On the left of a robot's wrist, one fixed piece must carry a fast cross shaft inside and the swinging hand outside. Both turn about its axis. Distances run outward from the wrist's centre, in mm.

- Forearm: a 40 bore from 18 to a face at 45, with six M4 threads on a 48 circle.
- Cross shaft, 12 diameter, 3,470 rpm: two bearings 12 × 28 × 8, at 30 to 38 and 68 to 76. Their inner rings are spaced 30 apart and need 0.1 of end play.
- Hand: its bearing, 60 × 78 × 10, is pressed into it at 60 to 70, slides onto this piece and must be kept from moving outward. Radial load up to 3 kN.
- A lip seal in the hand's 75 bore, at 51 to 59, runs on this piece; the hand is in place first.
- The hand's hole is 64 wide from 47 outward.
- A gear turns beyond 80.
- Yearly need: 300.

All these fits share one axis, so I make them in one piece: C45, turned from bar, with spigot, seal track and bearing seats ground.

A 40 mm spigot enters the forearm and a 60 mm body stands on its face. The 3 kN acts 20 mm out from that face: 60 N m, under 5 MPa in the body. Six M4 × 35 go through the body's length, with heads sunk 5 mm, so nothing reaches the gear at 80 mm.

The outside starts at 56.5 mm and widens in a cone to 60 mm, which leads it into the seal already sitting in the hand. The track behind the cone is induction-hardened. A circlip in a groove at 70 mm keeps the large bearing from moving outward; the screws' counterbores leave only 0.5 mm of steel under that groove.

Inside, the inner bearing slides in its seat and the outer one is pressed. The 24 mm land between them is 29.9 mm long against the rings' 30, which gives the 0.1 mm of end play.

The part in CadQuery (millimetres):

```python
"""Cartridge."""

import cadquery as cq

LEAD = 0.5  # lead-in chamfer of seats and shafts
PLAY = 0.03  # off the diameter of a spigot or a sliding shaft
TIGHT = 0.01  # on the diameter: one ring of a bearing is pressed by so much, and the other slides with as much play
BOND_PLAY = 0.02  # on the diameter of a sliding ring that is set in retaining compound

CIRCLIP_60_GROOVE, CIRCLIP_60_SLOT = 57, 2.15
HEAD_SIDES = (-48, 45)
CHEEK_Y = 70
CROSS_BEARINGS = (30, 68)
END_PLAY = 0.1
CROSS_SPIGOT_D = 40 - PLAY  # of the spigot that enters the forearm's bore

BOTTOM, TOP = CROSS_BEARINGS[0], CROSS_BEARINGS[1] + 8
SHOULDER = BOTTOM + 8 + END_PLAY
OUTER_D = 60 - BOND_PLAY
LOWER_D, UPPER_D = 28 + TIGHT, 28 - TIGHT

# Turned contours (diameter, z)
outside = [
    (CROSS_SPIGOT_D - 2 * LEAD, BOTTOM),
    (CROSS_SPIGOT_D, BOTTOM + LEAD),
    (CROSS_SPIGOT_D, HEAD_SIDES[1]),
    (56.5, HEAD_SIDES[1]),
    (OUTER_D, HEAD_SIDES[1] + 4 + LEAD),
    (OUTER_D, TOP - LEAD),
    (OUTER_D - 2 * LEAD, TOP),
]
inside = [
    (LOWER_D + 2 * LEAD, BOTTOM),
    (LOWER_D, BOTTOM + LEAD),
    (LOWER_D, SHOULDER),
    (24 + 2 * LEAD, SHOULDER),
    (24, SHOULDER + LEAD),
    (24, CROSS_BEARINGS[1] - LEAD),
    (24 + 2 * LEAD, CROSS_BEARINGS[1]),
    (UPPER_D, CROSS_BEARINGS[1]),
    (UPPER_D, TOP - LEAD),
    (UPPER_D + 2 * LEAD, TOP),
]

cartridge = (
    cq.Workplane("XZ")
    .polyline([(d / 2, z) for d, z in outside + inside[::-1]])
    .close()
    .revolve(360, (0, 0, 0), (0, 1, 0))
)

# Circlip groove
groove = (
    cq.Workplane("XY", origin=(0, 0, CHEEK_Y))
    .circle((2 * 60 - CIRCLIP_60_GROOVE) / 2)
    .circle(CIRCLIP_60_GROOVE / 2)
    .extrude(CIRCLIP_60_SLOT)
)
cartridge = cartridge.cut(groove)

# Clearance holes, with counterbores where the heads are sunk
cartridge = (
    cartridge.faces(">Z")
    .workplane(origin=(0, 0, TOP))
    .polarArray(48 / 2, 30, 360, 6)
    .cboreHole(4.5, 8, 5)
)

result = cartridge
```
